- Two studs stand 22 mm apart on a steel shelf, 2.5 mm thick, in a spring-driven switch mechanism. One is the pivot of two flat levers; the other runs in their curved slots as an end stop.
- Datum: the shelf's top face.
- Lower lever: 9.5 to 12 mm up. A 1 mm shim follows, then the upper lever, from 13 to 15.5 mm.
- Holes in the levers are 8.25 mm, slots 8.6 mm wide.
- The levers must turn freely, yet be removable upward.
- Sideways load: up to 1 kN, about 14 mm above the shelf.
- A moving bracket passes 19 mm above the shelf.
- Indoors, greased; 3,000 a year.

The load acts far above a thin shelf, so the stud's foot matters most. A 12 mm collar, 9.5 mm tall, sits flat on the shelf and sets the lower lever's height. A 5 mm tail goes through the shelf and is staked to a head 7.5 mm across. As the stud tries to tip over the collar's edge, the tail takes 1,000 N x 14 mm / 6 mm = 2.3 kN in tension, or 119 MPa.

Above the collar an 8 mm journal carries both levers and the shim with 0.2 mm of end play. An E-clip in a 6 mm groove holds them and comes off for service. Overall the stud rises 17.9 mm, clear of the bracket.

It is turned from C10C, soft enough for the tail to spread without cracking, and zinc plated.

The model, in CadQuery:

```python
"""Cam stud."""

import cadquery as cq

PLATE = 2.5
STUD_D = 8
COLLAR_D = 12
STUD_TAIL = 5
UPSET, UPSET_H, STUD_TIP, STUD_CHAMFER, END_PLAY = 1.5, 2, 1.5, 0.3, 0.2
GROOVE_D, GROOVE_W, ECLIP_T = 6, 0.75, 0.7  # DIN 6799
SHELF_Z = 182
CAM_Z = 195
CRANK_COLLAR = 1
FORK_Z = CAM_Z - CRANK_COLLAR - PLATE
staked = True
tail = STUD_TAIL
grip = PLATE
collar = FORK_Z - SHELF_Z
journal = CAM_Z + PLATE - FORK_Z

groove = collar + journal + END_PLAY
pin = (
    cq.Workplane("XY")
    .circle(STUD_D / 2)
    .extrude(groove + ECLIP_T + STUD_TIP)
    .faces(">Z")
    .edges()
    .chamfer(STUD_CHAMFER)
)
pin = pin.union(cq.Workplane("XY").circle(COLLAR_D / 2).extrude(collar))
pin = pin.cut(
    cq.Workplane("XY", origin=(0, 0, groove))
    .circle(STUD_D)
    .circle(GROOVE_D / 2)
    .extrude(GROOVE_W)
)
pin = pin.union(
    cq.Workplane("XY")
    .circle(tail / 2)
    .extrude(-(grip if staked else grip + UPSET_H * UPSET ** 2))
)
if staked:
    pin = pin.union(
        cq.Workplane("XY", origin=(0, 0, -grip))
        .circle(UPSET * tail / 2)
        .extrude(-UPSET_H)
    )

result = pin
```
